Twelve magnets circle the stator of a drone motor at 60,000 rpm; this part carries them. Heights are from the motor's mounting face, z toward the propeller.
- Magnets: 0.11 g each, 5 mm long from z = 4.8 to 9.8, their outer faces on a 14.56 mm circle, bonded in place.
- An aluminium end cap, put in from the open end, centres the part on the shaft. The cap is 14.43 mm across up to z = 11.8, tapers to 10.6 mm at z = 12.6 and ends at z = 13.1, where a 9.4 mm propeller hub sits.
- Four 2 mm air holes in the cap, on a 10.1 mm circle and 90 degrees apart, must stay open.
- Phase wires pass below z = 3.5.
- The magnetic circuit closes through this part.
- It must run true and resist rust.
- 4,000 a year.

The magnetic flux has to return through the ring, which rules out aluminium. Free-cutting steel carries it, turns cleanly and is nickel plated against rust.

At 60,000 rpm each magnet pulls outward with 0.00011 kg x 0.0067 m x 6,283² = 29 N. Twelve of them put about 16 MPa of hoop stress in the wall, and the ring's own mass adds slightly more. Steel takes that many times over, so a wall of about 0.7 mm is enough. The outside is slightly barrelled, 16.1 mm at most.

The bore is 14.6 mm at the magnets and 14.40 mm at the cap, a 0.03 mm press. Four claws, 5 mm wide, lean in over the cap's taper and stop it at its height. The windows between the claws leave the cap's air holes open.

The model, in build123d:

```python
"""Rotor ring."""

from build123d import *

STATOR_H = 5
STATOR_Z = 4.8
STATOR_TOP = STATOR_Z + STATOR_H
CAP_FIT_D = 14.4
CAP_LEAD = 0.3
SEAT_LEAD = 0.15
RING_D, RING_END_D, RING_BORE, RING_Z, WINDOW_Z, SEAT_Z = 16.1, 15.7, 14.6, 3.9, 11, 13.1
CLAW_W, CLAW_R, CLAW_LAND, CLAW_NOTCH = 5, 5.4, 0.3, 3.5
CLAW_ROOT_Z, CLAW_KNEE, CLAW_TIP_Z = 11.8, 12.1, 12.6

with BuildPart() as ring:
    with BuildSketch(Plane.XZ):
        with BuildLine():
            ThreePointArc((RING_END_D / 2, RING_Z), (RING_D / 2, (RING_Z + CLAW_KNEE) / 2), (RING_END_D / 2, CLAW_KNEE))
            Polyline((RING_END_D / 2, CLAW_KNEE), (CLAW_R + CLAW_LAND, SEAT_Z), (CLAW_R, SEAT_Z), (CLAW_R, CLAW_TIP_Z), (CAP_FIT_D / 2, CLAW_ROOT_Z), (CAP_FIT_D / 2, STATOR_TOP + CAP_LEAD),
                     (RING_BORE / 2, STATOR_TOP), (RING_BORE / 2, RING_Z + SEAT_LEAD), (RING_BORE / 2 + SEAT_LEAD, RING_Z), (RING_END_D / 2, RING_Z))
        make_face()
    revolve(axis=Axis.Z)
    # Four windows leave four forked claws round the cap
    with BuildSketch(Plane.XY.offset(WINDOW_Z)):
        with PolarLocations(0, 4):
            with Locations((CLAW_W / 2, CLAW_W / 2)):
                Rectangle(RING_D, RING_D, align=(Align.MIN, Align.MIN))
        with PolarLocations(CLAW_R, 4):
            Circle(CLAW_NOTCH / 2)
    extrude(amount=SEAT_Z, mode=Mode.SUBTRACT)

result = ring.part
```
